The front shell of a 75 mm round quadcopter covers the boards and holds the camera and aerials. Datum: body axis and rear seam, z forward, in mm.

- Deck, 2 thick, front face at z 38. M3 threads lie beneath its round lobes, 8 wide, at radius 31, at 30, 150 and 270 degrees.
- Base plate: radius 35.3, z 0 to 6. Four arms with covers, 15.4 wide and 13.9 high, pass through the wall at 45 degrees to x and y.
- Boards reach z 49. USB-C sockets face +x at (20, 0, 23) and -x at (-20, -7, 44), and stay reachable.
- Camera: 20 wide, lens 14, two M2 threads a side, 5.5 apart. It looks toward -y, adjustable from 40 to 80 degrees above the seam plane.
- Aerials: 8 x 16 and 4 x 22.
- Air load up to 18 N at 300 km/h. Cooling air enters here.
- Sun, 0 to 40 °C.
- Height limit z 115.
- 200 a year.

Low drag and many openings in one thin skin point to a filament print, and the sun points to ASA. It prints on its rim, and the supports come out through the open end.

The skin is 1.6 mm thick. It is a cylinder up to the deck at z 38, then half an ellipse 53 mm long. Three wells of 6.2 mm let the screw heads down to floors 3 mm thick on the deck. Nests round the deck's lobes centre the shell as it goes on.

Two ears stand 20 mm apart and grip the camera. One hole a side is the pivot, and an arc slot at 5.5 mm gives 30 to 90 degrees. A 27 mm bore opens the skin for the lens.

Four windows of 25 x 15 mm admit air, and one of them serves the +x socket. A fifth, 20 x 13 mm, serves the other. The arm notches leave 0.3 mm at each side of the covers.

CAD program (CadQuery, mm):

```python
"""Nose shell. Its origin lies in the seam."""

import math
import cadquery as cq

HEIGHT = 226
BODY_R = 37.5
ARM_ANGLES = (45, 135, 225, 315)
SEAM_Z = 135
GAP = 0.3  # play between a print and its neighbour
WALL = 1.2
LEAD_IN = 0.5
M2_CLEAR = 2.3
M3_CLEAR = 3.4
WELL_D = 6.2
BOSS_D = 8.6
PLATE_T = 6
PLATE_TOP = SEAM_Z + PLATE_T
WAIST_X = 24.5
ARM_W = 10
FLARE_FROM, FLARE_TO, FLARE_R = 42.5, 36.5, 8
FLARE = FLARE_R - math.sqrt(FLARE_R**2 - (FLARE_FROM - FLARE_TO) ** 2)
POST_R = 31
POST_ANGLES = (30, 150, 270)
POST_L = 30
DECK_T = 2
DECK_LOBE = 8
DECK_Z = PLATE_TOP + POST_L
DECK_TOP = DECK_Z + DECK_T
NOSE_WALL = 1.6
NOSE_DOME = 53
NOSE_FLOOR = 3
NEST_WALL, NEST_LEAD = 2.2, 2  # round the deck's lobes
WELL_LIP_Z, WELL_LIP_L = 202.5, 17.4
WINDOW_W, WINDOW_H, WINDOW_R, WINDOW_Z = 25, 15, 3, 155
PORT_W, PORT_H, PORT_R, PORT_Y, PORT_Z = 20, 13, 2, -8, 177
LENS_BORE_D, LENS_BORE_Y, LENS_BORE_Z = 27, -17.2, 200
LENS_LIP = 0.5  # the lens opening's knife edge is broken
PIVOT_Y, PIVOT_Z = -11.2, 211
CAMERA_PITCH = 5.5  # between the two side screws
CAMERA_LEAN, CAMERA_SWING = 30, 30  # 60 deg of uptilt, set from 30 to 90
POCKET_W, POCKET_X, POCKET_L = 10.8, 14.2, 12
EAR_D, CHEEK_Z, CHEEK_Y = 11.5, 202, (-25, -2)
VIDEO_AERIAL = (9, 13)
VIDEO_AERIAL_D = 8
RADIO_AERIAL = (-15, 8)
RADIO_AERIAL_D = 4
AERIAL_TOP, SLEEVE_L = 212, 12
FRONT_H = 6
FRONT_RISE = 0.7
CAMERA_W = 20


def polar(r, angle):
    return r * math.cos(math.radians(angle)), r * math.sin(math.radians(angle))


POSTS = [polar(POST_R, a) for a in POST_ANGLES]
LOCK_SCREW = polar(-CAMERA_PITCH, CAMERA_LEAN)  # y and z from the pivot


def arch(x, half, height):
    """An arm notch's section at x: upright sides under a half circle."""
    shoulder = max(height - half, 0.2)
    return (
        cq.Workplane("YZ", origin=(x, 0, 0))
        .moveTo(-half, shoulder)
        .lineTo(-half, 0)
        .lineTo(half, 0)
        .lineTo(half, shoulder)
        .threePointArc((0, height), (-half, shoulder))
        .close()
    )


def radial(angle, r=0.0, z=0.0):
    """A plane that looks outward at this angle, with its y along the body."""
    return cq.Plane(origin=(*polar(r, angle), z), xDir=(*polar(1, angle + 90), 0), normal=(*polar(1, angle), 0))


def nose_form(inset):
    """The nose as a solid, this far inside its skin."""
    r, straight = BODY_R - inset, HEIGHT - NOSE_DOME - SEAM_Z
    return (
        cq.Workplane(cq.Plane(origin=(0, 0, 0), xDir=(1, 1, 0), normal=(1, -1, 0)))
        .moveTo(0, 0)
        .lineTo(r, 0)
        .lineTo(r, straight)
        .ellipseArc(r, NOSE_DOME - inset, 0, 90)
        .close()
        .revolve(360, (0, 0), (0, 1))
    )


deck, top = DECK_TOP - SEAM_Z, HEIGHT - SEAM_Z
pivot = (PIVOT_Y, PIVOT_Z - SEAM_Z)
between = (pivot[0] + LOCK_SCREW[0] / 2, pivot[1] + LOCK_SCREW[1] / 2)
sight = polar(POCKET_L / 2, 90 + CAMERA_LEAN)
pocket_middle = (between[0] + sight[0], between[1] + sight[1])
sleeves = ((VIDEO_AERIAL, VIDEO_AERIAL_D), (RADIO_AERIAL, RADIO_AERIAL_D))
lobe, mouth = (DECK_LOBE + GAP) / 2, -DECK_T - NEST_LEAD
nest = (  # it draws a lobe of the deck under its screw
    cq.Workplane(cq.Plane(origin=(0, 0, 0), xDir=(0, -1, 0), normal=(-1, 0, 0)))
    .polyline([(lobe, 0), (lobe, -DECK_T), (lobe + NEST_WALL - 1, mouth), (lobe + NEST_WALL, mouth), (lobe + NEST_WALL, WALL), (M3_CLEAR, WALL), (M3_CLEAR, 0)])
    .close()
    .revolve(180, (0, 0), (0, 1))
)

bosses = (
    cq.Workplane("XY", origin=(0, 0, deck))
    .polarArray(POST_R + BOSS_D / 2, POST_ANGLES[0], 360, 3)
    .slot2D(2 * BOSS_D, BOSS_D)
    .extrude(NOSE_DOME)
)
for p, way in zip(POSTS, (0, 180, 270)):
    bosses = bosses.union(nest.rotate((0, 0, 0), (0, 0, 1), way).translate((*p, deck)))
for place, d in sleeves:  # aerial sleeves
    bosses = bosses.union(
        cq.Workplane("XY", origin=(*place, AERIAL_TOP - SLEEVE_L - SEAM_Z))
        .circle(d / 2 + WALL + 0.1)
        .extrude(NOSE_DOME)
    )
bosses = bosses.intersect(nose_form(NOSE_WALL / 2))

ears = (
    cq.Workplane("YZ", origin=(POCKET_X, 0, 0))
    .moveTo(CHEEK_Y[0], CHEEK_Z - SEAM_Z)
    .rect(CHEEK_Y[1] - CHEEK_Y[0], NOSE_DOME, centered=False)
    .extrude(-NOSE_WALL)
    .union(
        cq.Workplane("YZ", origin=(POCKET_X, 0, 0))
        .moveTo(*between)
        .circle(EAR_D / 2)
        .extrude(CAMERA_W / 2 - POCKET_X)
    )
    .faces("<X")
    .edges()
    .chamfer(LEAD_IN)
)
ears = ears.mirror("YZ", union=True).intersect(nose_form(GAP))

nose = (
    nose_form(0)
    .cut(nose_form(NOSE_WALL))
    .faces("<Z")
    .edges(cq.selectors.RadiusNthSelector(0))
    .chamfer(LEAD_IN)
    .union(bosses)
    .cut(
        cq.Workplane("XY", origin=(0, LENS_BORE_Y, LENS_BORE_Z - SEAM_Z))
        .circle(LENS_BORE_D / 2)
        .extrude(NOSE_DOME)
    )
)


def on_lens_bore(edge):
    middle = edge.positionAt(0.5)
    return abs(math.hypot(middle.x, middle.y - LENS_BORE_Y) - LENS_BORE_D / 2) < 0.01


skin = nose.faces("%REVOLUTION").sort(lambda f: f.Area())[-1]
nose = skin.edges().filter(on_lens_bore).chamfer(LENS_LIP).union(ears)

# Camera pockets, pivot holes and tilt slots
pocket = (
    cq.Workplane("YZ", origin=(POCKET_X, 0, 0))
    .pushPoints([pocket_middle])
    .slot2D(POCKET_L + POCKET_W, POCKET_W, 90 + CAMERA_LEAN)
    .extrude(BODY_R)
)
nose = nose.cut(pocket).cut(pocket.mirror("YZ"))

spare = math.degrees((M2_CLEAR - 2) / 2 / CAMERA_PITCH)
swing = CAMERA_SWING - spare


def tilt(r, angle):
    """A point round the pivot, at this angle from the lock screw."""
    y, z = polar(r, 180 + CAMERA_LEAN + angle)
    return pivot[0] + y, pivot[1] + z


inner, outer = CAMERA_PITCH - M2_CLEAR / 2, CAMERA_PITCH + M2_CLEAR / 2
nose = nose.cut(
    cq.Workplane("YZ")
    .pushPoints([pivot])
    .circle(M2_CLEAR / 2)
    .moveTo(*tilt(outer, -swing))
    .threePointArc(tilt(outer, 0), tilt(outer, swing))
    .tangentArcPoint(tilt(inner, swing), relative=False)  # its ends stop the tilt
    .threePointArc(tilt(inner, 0), tilt(inner, -swing))
    .tangentArcPoint(tilt(outer, -swing), relative=False)
    .close()
    .extrude(POCKET_X + 1, both=True)
)

# Screw wells
nose = (
    nose.copyWorkplane(cq.Workplane("XY", origin=(0, 0, top)))
    .pushPoints(POSTS)
    .cboreHole(M3_CLEAR, WELL_D, top - deck - NOSE_FLOOR, top - deck)
)
for a in POST_ANGLES:  # the wells' lower lips end blunt
    nose = nose.cut(
        cq.Workplane(radial(a, POST_R, WELL_LIP_Z - SEAM_Z))
        .moveTo(-(WELL_D / 2 - 0.15), 0)
        .ellipseArc(WELL_D / 2 - 0.15, WELL_LIP_L / 2, 180, 360)
        .close()
        .extrude(BOSS_D)
    )
for place, d in sleeves:
    below = cq.Plane(origin=(*place, AERIAL_TOP - SLEEVE_L - SEAM_Z), xDir=(1, 0, 0), normal=(0, 0, -1))
    nose = nose.copyWorkplane(cq.Workplane(below)).cskHole(d + 0.2, d + 0.2 + 2 * GAP, 90, SLEEVE_L)

# Cooling and USB windows
window = cq.Sketch().rect(WINDOW_W, WINDOW_H).vertices().fillet(WINDOW_R)
for a in (0, 90, 180, 270):
    nose = nose.cut(cq.Workplane(radial(a, WAIST_X, WINDOW_Z - SEAM_Z)).placeSketch(window).extrude(BODY_R))
port = cq.Sketch().rect(PORT_W, PORT_H).vertices().fillet(PORT_R)
nose = nose.cut(
    cq.Workplane("YZ", origin=(-WAIST_X, PORT_Y, PORT_Z - SEAM_Z)).placeSketch(port).extrude(-BODY_R)
)

# Arm notches
notch = arch(POST_R, ARM_W / 2 + FLARE + GAP, PLATE_T + FRONT_H + FLARE * FRONT_RISE + 2 * GAP).extrude(BODY_R)
for a in ARM_ANGLES:
    nose = nose.cut(notch.rotate((0, 0, 0), (0, 0, 1), a))

result = nose
```
